At the tip of the robot's forearm, twelve screws hold the wrist's gearbox. They sit in a round recess that needs a lid: it keeps dirt off the screws, and it is the face that customers see.

The recess is 80 mm across (H7) and 20 deep from the forearm's outer face, with a 0.5 mm chamfer at its mouth. The flat face around it is 99 across. The screw heads stand 4 mm up from the recess floor and reach out to a radius of 32. The space behind the lid is vented elsewhere, so no pressure builds up.

Nothing loads the lid except its own weight while the arm swings and stops. It comes off perhaps once in the robot's life, and the paint around it should survive that. 300 a year.

Since only its own weight pulls on it, the lid can hold by an O-ring alone and show no screws. It is turned from 6061-T6 bar, which makes spigot, groove and rim round to one another.

The spigot is 79.8 mm across and 7 deep, so it centres in the 80 mm recess and stays about 9 mm above the screw heads. A 2 mm O-ring lies in a groove 2.5 wide whose floor leaves 1.6 mm to the bore: a squeeze of a fifth, enough to grip and seal. The spigot is hollowed to 72 mm to save weight.

The head is 96 mm across, just inside the 99 mm face, and 2.5 thick. Its underside is bevelled at the rim, so a blade gets under it there and lifts the lid without digging into the paint.

The model, in FreeCAD:

```python
"""Wrist cover."""

import FreeCAD as App
import Part
from FreeCAD import Vector

LEAD_IN = 0.5
LOOSE = 0.1
CORD = 2
CAP_SEAT = 80
CAP_D = 96
CAP_T = 2.5

C = LEAD_IN
CAP_SPIGOT = 7
CAP_GROOVE_Z = -5
CAP_GROOVE_W = 2.5
CAP_SPIGOT_R, CAP_GROOVE_R = CAP_SEAT / 2 - LOOSE, CAP_SEAT / 2 - 0.8 * CORD
CAP_OUTSIDE = [(CAP_SPIGOT_R - C, -CAP_SPIGOT), (CAP_SPIGOT_R, C - CAP_SPIGOT), (CAP_SPIGOT_R, 0), (CAP_D / 2 - 1.5, 0), (CAP_D / 2, 0.6), (CAP_D / 2, CAP_T - 1), (CAP_D / 2 - 2, CAP_T)]
CAP_GROOVE = [(CAP_SPIGOT_R, CAP_GROOVE_Z), (CAP_GROOVE_R, CAP_GROOVE_Z), (CAP_GROOVE_R, CAP_GROOVE_Z + CAP_GROOVE_W), (CAP_SPIGOT_R, CAP_GROOVE_Z + CAP_GROOVE_W)]
CAP_INSIDE = [(CAP_SEAT / 2 - 4, -CAP_SPIGOT), (CAP_SEAT / 2 - 4, 0)]
outline = CAP_OUTSIDE[:2] + CAP_GROOVE + CAP_OUTSIDE[2:] + [(0, CAP_T), (0, 0)] + CAP_INSIDE[::-1]

face = Part.Face(Part.makePolygon([Vector(r, 0, h) for r, h in outline + outline[:1]]))
piece = face.revolve(Vector(0, 0, 0), Vector(0, 0, 1), 360)

result = piece
Part.show(result)
```
